An upright motor has to carry a tray round a 3.6 mm circle at up to 2,500 rpm. Heights are in mm from the top of the main bearing.
- Main bearing: 3204, bore 20, reaching 20.6 down. Its inner ring slides on.
- Motor shaft from below: 12 across, ending at +13, with a flat 5.5 from its axis. It should give torque only.
- Tray bearing: 3004, bore 20 and 16 high, underside at +28, 1.8 off the axis. It must come off by hand for service.
- Both are kept by 20 x 1.2 shaft circlips.
- A half-ring counterweight, inner radius 13.5, sits at +7 to +15 opposite the pin, with M4 threads 19 from the axis at ±45° to its middle.
- A deck with a 36 hole lies at +21.5 to +23; the tray's underside is at +48.
- The pin carries 680 N, and 37 N m at its foot, both turning with it.
- 1,200 a year.

One piece of C45 joins both bearings, so no joint can work loose between them. It is turned from 50 mm bar, then the pin is turned in jaws set 1.8 mm off.

The pin is solid and 20 mm across: 37 N m over 785 mm³ is 47 MPa. Just below the main bearing's shoulder the moment is about 53 N m and the bore opens to 13 mm, which gives 82 MPa. C45 bears both easily. The seats measure 19.99 mm, so the inner rings slide on.

The 12 mm bore holds only the last 15 mm of the shaft; below that it opens to 13. A motor that sits slightly askew then doesn't fight the main bearing. An M5 set screw bears on the flat, from the pin's side, where the counterweight leaves it open.

The counterweight hangs under a 50 mm flange, 4 mm thick. Its screws are countersunk from above, so the flange turns clear under the deck. Only the 26 mm neck passes through the deck's hole.

CAD program (CadQuery, mm):

```python
"""Eccentric. About the motor's axis; the pin stands THROW to one side."""

from math import cos, radians, sin, tan
import cadquery as cq

THROW = 1.8  # half the orbit
SHAFT_D = 12
BEARING_BORE = 20
MAIN_T = 20.6
BEARING_T = 16
PIN_D = BEARING_BORE - 0.01
SHAFT_GROOVE = (19, 1.3)
PIN_END = 2.8
NECK_D, HUB_D, HUB_T, HUB_H, SHOULDER_H, SET_SCREW_H = 26, 50, 4, 15, 28, 10
BORE_H, RELIEF_D, RELIEF_H = 15, 13, -2  # the bore holds only the shaft's end, so the motor's bearings follow the main one
WEIGHT_SCREWS = [(19 * cos(radians(a)), 19 * sin(radians(a))) for a in (135, 225)]
CLEAR = {3: 3.4, 4: 4.5, 5: 5.5, 6: 6.6, 8: 9}
SUNK_D = 9  # ISO 10642 M4


def turned(outline):
    """A round body from its (r, z) outline."""
    return cq.Workplane("XZ").polyline(outline).close().revolve(360, (0, 0), (0, 1))


def journal(length):
    """A bearing's seat on the eccentric, from its shoulder at z = 0, with the circlip's groove."""
    r, floor, end = PIN_D / 2, SHAFT_GROOVE[0] / 2, length + PIN_END
    return turned([(0, 0), (r, 0), (r, length), (floor, length), (floor, length + SHAFT_GROOVE[1]), (r, length + SHAFT_GROOVE[1]),
                   (r, end - 0.3), (r - 0.3, end), (0, end)])


neck, hub, top = NECK_D / 2, HUB_D / 2, HUB_H + HUB_T
eccentric = (
    turned([(0, 0), (neck, 0), (neck, HUB_H), (hub, HUB_H), (hub, top), (0, top)])
    .union(journal(MAIN_T).rotate((0, 0, 0), (1, 0, 0), 180))
    .union(cq.Workplane("XY", origin=(THROW, 0, top)).circle(neck).extrude(SHOULDER_H - top))
    .union(journal(BEARING_T).translate((THROW, 0, SHOULDER_H)))
)
for d, height in ((SHAFT_D, BORE_H), (RELIEF_D, RELIEF_H)):
    eccentric = eccentric.cut(
        turned([(0, -MAIN_T - PIN_END), (d / 2, -MAIN_T - PIN_END), (d / 2, height), (0, height + d / 2 * tan(radians(20)))])
    )
eccentric = (
    eccentric.copyWorkplane(cq.Workplane("XY", origin=(0, 0, top)))
    .pushPoints(WEIGHT_SCREWS)
    .cskHole(CLEAR[4], SUNK_D, 90, depth=HUB_T)
    .cut(cq.Workplane("YZ", origin=(0, 0, SET_SCREW_H)).circle(5 / 2).extrude(hub))
)

result = eccentric
```
